A small robot truck has a welded frame: a 5 mm steel base plate with two upright rails along it. This part joins the rails' front ends. We need 200 a year. Heights are from the top of the base plate, widths from the centreline.

- The rails are 5 thick and 80 high, with inner faces at 149 each side. They end square against the part's rear face.
- The base plate has two slots, 30.2 x 5.2, centred at 60 each side.
- Two drive motors, 60 square, lie lengthwise behind it, with axes at 86 each side and 50 up. Their ends stop 10 short of it. For removal each is drawn 30 forward, with at least 5 of clearance all round.
- The motors' cables pass forward here too.
- Each rail can be pushed sideways with 450 N at a height of 50.
- There is free height up to 120.
- Indoors, dry.

The motors decide this part. Drawn forward, they go straight through it, so it becomes a frame around one large window rather than a plate. The motors span 116 each side and 20 to 80 in height. A window of 244 x 72 clears them by 6 all round and takes the cables as well.

I make the part 102 high. At 90 only 4 mm would remain above the window; now it is 16. It is 320 wide, which puts 6 mm outside each rail for a fillet weld.

That leaves a post 38 wide at each side. With 450 N acting 36 above the window's lower edge, the post sees 16 N m, or about 13 MPa in 5 mm plate, even without help from the top strip.

It is laser-cut from S235, which welds to the frame without fuss. Two tenons, 30 long and 4.5 deep, drop into the base plate's slots and locate it, and they end 0.5 short of the underside.

CAD program (build123d, mm):

```python
"""Front cross member, drawn lying flat: x runs across the truck, y up from the top of the base plate, and z forward.

CLEARANCE, FLOOR and FRONT_CROSS_TOP are heights above the ground.
"""

from build123d import *

CLEARANCE = 25
FRAME_T, WELD_LAND = 5, 6
FLOOR = CLEARANCE + FRAME_T
RAIL_X = 149
FRONT_CROSS_TOP = 132
TENON_L = 30
TENON_H = 4.5
CROSS_TENONS = (-60, 60)
MOTOR_WINDOW = (244, 72, 6, [(0, 50)])  # a drive motor is drawn forward into it to free its shaft


def windows(w, h, r, points):
    with Locations(*points):
        RectangleRounded(w, h, r, mode=Mode.SUBTRACT)


def tenons(places):
    with Locations(*[(u, 0) for u in places]):
        Rectangle(TENON_L, TENON_H, align=(Align.CENTER, Align.MAX))


with BuildPart() as member:
    with BuildSketch():
        Rectangle(2 * (RAIL_X + FRAME_T + WELD_LAND), FRONT_CROSS_TOP - FLOOR, align=(Align.CENTER, Align.MIN))
        tenons(CROSS_TENONS)
        windows(*MOTOR_WINDOW)
    extrude(amount=FRAME_T)

result = member.part
```
